A ball screw is clamped in its bearings by a nut on its M30 x 1.5 end. The nut must pull up to 30 kN, take another 16 kN of thrust, and stay put.

Datum is the clamping face, which presses a hardened collar with a face 31 to 36.4 mm across. From there outward:

- a fixed cover surrounds the nut with a 50 mm recess, 9 mm deep;
- the recess's floor lies in the datum plane and has a 46 mm hole, which the nut must not rub;
- the room ends at 25 mm.

The fitter uses a 40 mm open spanner from the side. Locking is by an M6 x 6 set screw on a soft piece, 4.8 mm across and 2.5 mm thick, that bears on the screw's thread. A key must reach the set screw with everything in place, and it may not stick out. Coolant mist is present; 2,000 a year.

The spanner sets 40 mm across flats. Full corners would not fit the recess, so they are turned to 48 mm, which clears it by 1 mm all round. The nut is 20 mm long, so 11 mm stands outside for the spanner.

A nose, 38 mm across and 1 mm long, presses the collar. Without it the corners would meet the recess's floor.

The set screw and its soft piece need 8.5 mm. A flat has 5 mm of wall and a corner 9 mm, so the hole goes through a corner, 6 mm from the outer face and clear of the cover.

C45 bar, turned and milled, is enough. If half of the 19 mm threaded length is metal, shear is 46,000 / (π x 28.4 x 9.5) = 54 MPa. Thread and clamping face are cut in one chucking, because a tilted face would bend the screw. Nickel plating resists the mist.

The model, in build123d:

```python
"""Lock nut, built from its outer face at z = 0; the clamping face, the brief's datum, is at z = NUT_L."""

from build123d import *

JOURNAL = 30  # the ball screw's end, h5, which belongs to the machine
EDGE = 0.5
COLLAR_D = 38
NUT_FLATS, NUT_CORNERS, NUT_ANGLE = 40, 48, 45
NUT_L, NOSE_L = 20, 1
SET_D = 6
SET_AT = 6
UP = (Align.CENTER, Align.CENTER, Align.MIN)


def rims(part, diameter):
    """The round edges of one diameter, in order along the axis."""
    circles = part.edges().filter_by(GeomType.CIRCLE)
    return circles.filter_by(lambda edge: abs(2 * edge.radius - diameter) < 0.001).sort_by(Axis.Z)


def turned_square(flats, corners, rotation=0):
    """A square whose corners are turned off."""
    with BuildSketch() as outline:
        Rectangle(flats, flats, rotation=rotation)
        Circle(corners / 2, mode=Mode.INTERSECT)
    return outline.sketch


with BuildPart() as nut:
    with BuildSketch():
        add(turned_square(NUT_FLATS, NUT_CORNERS, NUT_ANGLE))
    extrude(amount=NUT_L - NOSE_L)
    chamfer(nut.edges().group_by(Axis.Z)[0], EDGE)
    # The nose presses the collar and keeps the corners off the cover
    Cylinder(COLLAR_D / 2, NUT_L, align=UP)
    Hole(JOURNAL / 2)
    chamfer(rims(nut, JOURNAL), EDGE)
    with BuildSketch(Plane.XZ), Locations((0, SET_AT)):
        Circle(SET_D / 2)
    extrude(amount=-NUT_CORNERS / 2, mode=Mode.SUBTRACT)

result = nut.part
```
